A tall cabinet is screwed to the room wall at two points, and at each a 9 mm space lies between its 3 mm fibreboard back and the wall. Something must fill that space around the 5 mm wall screw, so that tightening doesn't bend the back; the screw passes a 6 mm hole in the back, 35 mm below the underside of the cabinet's top, in the middle of a bay 376 mm wide. It has to stay in place while the back is slid in from above, stays hidden in a dry room, and is needed 4,000 times a year.

Without a filler, the screw would draw a 3 mm sheet across a 9 mm gap. A square of 9 mm MDF fills it exactly and takes the clamping force in plain compression.

I make it 50 x 50 mm. Centred on the screw, its upper edge then lies 10 mm below the cabinet's top, and there is ample area to glue it to the rear of the back, so it travels down with the sheet. The 6 mm hole matches the one in the back and leaves the 5 mm screw free.

It is sawn from board and drilled once. Nobody sees it, so it stays unpainted, which also leaves bare wood for the glue.

The part in CadQuery (millimetres):

```python
"""Wall pad."""

import cadquery as cq

HDF = 3
BACK_Y = -10.5
BACK_REAR = BACK_Y + HDF / 2
ANCHOR_LEG = 50
ANCHOR_D = 6

# y = 0 is the wall, and the screw's axis runs through the origin. The XZ workplane's
# normal is -Y, towards the cabinet's front, so the pad grows from the wall to the back
result = (
    cq.Workplane("XZ")
    .rect(ANCHOR_LEG, ANCHOR_LEG)
    .circle(ANCHOR_D / 2)
    .extrude(-BACK_REAR)
)
```
